Cables climb through the hollow motor shaft of a robot's base joint. The shaft spins at up to 4,800 rpm, and the cables must never touch it. This part separates them.

Datum: the upper face of the turning link's floor.
- The link has a reamed hole, 22.03 mm across and 17 deep, on the joint's axis. The part is held there and turns with the link.
- The motor shaft has a 25 mm bore, from 32 to 165.5 below the datum. The part must shield the cables along all of it.
- Inside run four bundles of 5.5, 6, 7 and 7.5 mm and a 2.5 mm earth wire. They twist by 170° either way.
- Allow 10 N sideways at the free end.
- 100 a year.

The part is held over 17 mm and hangs free for the next 151, with 1.5 mm between it and a spinning shaft. Stiffness settles the choice. A 22 mm aluminium tube with a 1 mm wall bends 10 x 151³/(3 x 69,000 x 3,645) = 0.05 mm under 10 N. The same tube in nylon, about forty times softer, would bend nearly 2 mm and touch.

Drawn 6061 tube comes with this section, but its outside can stray by 0.1 mm either way, and the hole leaves only 0.03 mm. So gauge the tube: use what measures 21.95 to 22 mm, polish down what is thicker, and keep what is thinner for other work, as it could hang askew here. The supplier won't take it back, since 0.1 mm is the trade's tolerance. Then it needs only cutting to 168 mm, chamfering and bonding in. That takes it 2.5 mm past the shaft's lower end.

The thin wall leaves a 20 mm bore, of which the cables fill 44%, so they can still shift as they twist. Both inner edges are chamfered by 0.4 mm, because the harness rubs there at every turn.

The part in OpenSCAD (millimetres):

```openscad
// Base liner. It keeps the harness off the spinning motor shaft; it hangs free for most of its length, so it is a metal tube.

$fn = 96;

LINER_1 = 22;
LINER_1_L = 168;
LINER_WALL = 1;
INNER_CHAMFER = 0.4;
OUTER_CHAMFER = 0.3;

// The half section (radius, z) of the tube.
module base_liner_section() {
    r = LINER_1 / 2;
    bore = r - LINER_WALL;
    polygon([
        [bore, -LINER_1_L + INNER_CHAMFER],
        [bore + INNER_CHAMFER, -LINER_1_L],
        [r - OUTER_CHAMFER, -LINER_1_L],
        [r, -LINER_1_L + OUTER_CHAMFER],
        [r, 0],
        [bore + INNER_CHAMFER, 0],
        [bore, -INNER_CHAMFER]
    ]);
}

rotate_extrude() base_liner_section();
```
